- A lever that strikes one black key of a piano. Many stand side by side on a common 8 mm shaft.
- Datum: shaft axis; forward means toward the key.
- Pivot: a pressed bush, 10 mm outside, 8 mm long.
- Tip: a rubber sleeve with a slot 5 × 4 mm, 42 mm deep. Its ball end is centred 126 mm forward and 35 mm down, and the sleeve slopes 40° from level.
- Drive: a rod pushes up 47 mm behind the shaft, 7 mm of stroke, 45 N at most. Its fork straddles the lever with a 4.8 mm gap.
- Return: a coil spring, 6 mm inside, pushes up from below, 12 mm forward. Its top coil must not wander.
- Guides: slots 4.5 mm wide, at 18 to 21 mm forward and 52 to 55 mm behind.
- Up to six strokes a second, for years. Low inertia helps.
- 250 a year.

It's a flat lever in some quantity, so I laser-cut it from 4 mm 6061-T6, ream the pivot for its bush, then tumble it. At 250 a year a stamping die wouldn't pay, and the laser holds the whole outline in one cut. The 4 mm thickness runs in the 4.5 mm guides and fills the sleeve's slot.

- The body is 12 mm high, with a hub of 8 mm radius round the bush.
- The tail ends 56 mm behind the shaft, just past the rear guide, so it can't leave its slot.
- A nib 3 mm wide stands 4 mm down into the spring and keeps it in place.
- In front, a 5 mm wide tang slopes at 40° into the sleeve.

By the end of the stroke the tip's arm has shortened to 119 mm, so its force is 45 × 47/119 = 17.8 N. The tang's root lies at most 33 mm behind it: 17.8 × 33 = 587 N mm on a 5 × 4 mm section gives 35 MPa, about a third of what this alloy stands in long fatigue.

The part in build123d (millimetres):

```python
"""Black key finger."""

from build123d import *

PIVOT_X = -760
BUSH_D = 10
FINGER_T, FINGER_H, FINGER_HUB, FINGER_TAIL, FINGER_SLOPE = 4, 12, 8, 56, 40
BLACK_TIP = (126, 35)
TIP_L = 42
TANG_H = 5
SPRING_X = -772


def finger(tip):
    """A lever in the xy plane about its pivot: tail to +x, the tang for the fingertip sloping down to -x."""
    slope = Vector(1, 0).rotate(Axis.Z, FINGER_SLOPE)
    end, across, half = Vector(-tip[0], -tip[1]), slope.rotate(Axis.Z, 90) * TANG_H / 2, FINGER_H / 2
    upper, lower = end + across, end - across
    with BuildSketch() as outline:
        Polygon(upper, lower, lower + slope * (-half - lower.Y) / slope.Y, (FINGER_TAIL, -half), (FINGER_TAIL, half),
                upper + slope * (half - upper.Y) / slope.Y - (10, 0), upper + slope * (TIP_L + 1), align=None)
        Circle(FINGER_HUB)
        with Locations((SPRING_X - PIVOT_X, -half)):
            SlotOverall(8, 3, rotation=90)  # nib in the spring
        Circle(BUSH_D / 2, mode=Mode.SUBTRACT)
    extrude(outline.sketch, FINGER_T / 2, both=True)


with BuildPart() as lever:
    finger(BLACK_TIP)

result = lever.part
```
